Between the plastic nut on a lead screw and the car seat's rail, this part carries the thrust. Measured from the screw's axis and the nut's middle, the nut is 29.8 mm long and 20.4 mm wide, reaches 9.5 mm up, and pushes with its ends. Above it lies the 14 mm head, 2.2 mm thick, of an M6 stud that points up; the rail is clamped on a seat 13.5 mm above the axis. Round the head and down the nut's sides lies a rubber saddle, 2.5 mm thick on top and squeezed to 0.8 mm at each side, which keeps the nut from rattling and carries no thrust. The head has three 1.4 mm pips on a 5.8 mm radius. At each end a rubber bumper 21 mm across is held by a 14 mm neck round the 11 mm screw. Thrust is 1 kN, and 2.5 kN at a stall, either way; the rail takes the tilting moment. It works in a car's interior, where it must not rust. The need is 200,000 a year.

The thrust enters at the screw's axis and leaves 13.5 mm above it, so the end walls must be tied to the top and the sides. A plain bent strap would leave them standing alone. I draw a box from S355, 1.5 mm thick, 33 x 25 mm outside, then trim and pierce it. Zinc plating comes last, with the stud welded in. Drawing needs round corners: 5.5 mm upright and 4 mm along the top.

Inside it is 30 mm long, which leaves the nut 0.1 mm at each end, so the thrust passes from plastic to steel with hardly any lost motion.

Each end wall has a 14 mm eye for the screw and the bumper's neck. The rim runs only 5 mm below the axis, but an ear 20 mm across goes right round each eye, so the eye stays closed and backs the bumper.

The top has a 6.2 mm hole for the stud, and three 1.5 mm holes that take its pips. The holes locate the head, and can be filled with weld from above. Cage and stud must both be bare for this, and are plated together afterwards: the weld would burn zinc off, leave the steel round it to rust, and fill the welder's air with zinc fumes.

The part in FreeCAD (millimetres):

```python
"""Nut cage."""

import math

import FreeCAD as App
import Part
from FreeCAD import Vector

CAGE_SIZE, CAGE_TOP, CAGE_SKIRT, CAGE_T, CAGE_CORNER_R, CAGE_EDGE_R = (33, 25), 13.5, 5, 1.5, 5.5, 4
EYE_D, EAR_D = 14, 20
STUD_D = 6
PIP_R, PIP_D, PIP_ANGLE = 5.8, 1.5, -10


def cage_form(inset, depth):
    """The drawn box, so far inside the cage's skin, down to so far under the axis."""
    length, width = CAGE_SIZE[0] - 2 * inset, CAGE_SIZE[1] - 2 * inset
    top = CAGE_TOP - inset
    form = Part.makeBox(length, width, top + depth, Vector(-length / 2, -width / 2, -depth))
    corners = [e for e in form.Edges if e.BoundBox.ZLength > 1]
    form = form.makeFillet(CAGE_CORNER_R - inset, corners)
    rim = [e for e in form.Edges if e.CenterOfMass.z > top - 0.01]
    return form.makeFillet(CAGE_EDGE_R - inset, rim)


def cage_trim(ear_d):
    """The rim seen along the screw: short sides, and an ear round each eye."""
    y_ear = math.sqrt((ear_d / 2) ** 2 - CAGE_SKIRT ** 2)
    y_side, z_top = CAGE_SIZE[1], 2 * CAGE_TOP - CAGE_SKIRT
    ear_start = Vector(0, -y_ear, -CAGE_SKIRT)
    ear_end = Vector(0, y_ear, -CAGE_SKIRT)
    ear = Part.Arc(ear_start, Vector(0, 0, -ear_d / 2), ear_end).toShape()
    sides = Part.makePolygon([
        ear_end,
        Vector(0, y_side, -CAGE_SKIRT),
        Vector(0, y_side, z_top),
        Vector(0, -y_side, z_top),
        Vector(0, -y_side, -CAGE_SKIRT),
        ear_start,
    ])
    return Part.Face(Part.Wire([ear] + sides.Edges))


cage = cage_form(0, EAR_D).cut(cage_form(CAGE_T, EAR_D))
trim = cage_trim(EAR_D).translated(Vector(-CAGE_SIZE[0], 0, 0))
cage = cage.common(trim.extrude(Vector(2 * CAGE_SIZE[0], 0, 0)))
cage = cage.cut(Part.makeCylinder(EYE_D / 2, 2 * CAGE_SIZE[0], Vector(-CAGE_SIZE[0], 0, 0), Vector(1, 0, 0)))
cage = cage.cut(Part.makeCylinder(STUD_D / 2 + 0.1, 2 * CAGE_TOP))
for i in range(3):
    angle = math.radians(PIP_ANGLE + i * 120)
    pip = Vector(PIP_R * math.cos(angle), PIP_R * math.sin(angle), 0)
    cage = cage.cut(Part.makeCylinder(PIP_D / 2, 2 * CAGE_TOP, pip))

result = cage
Part.show(result)
```
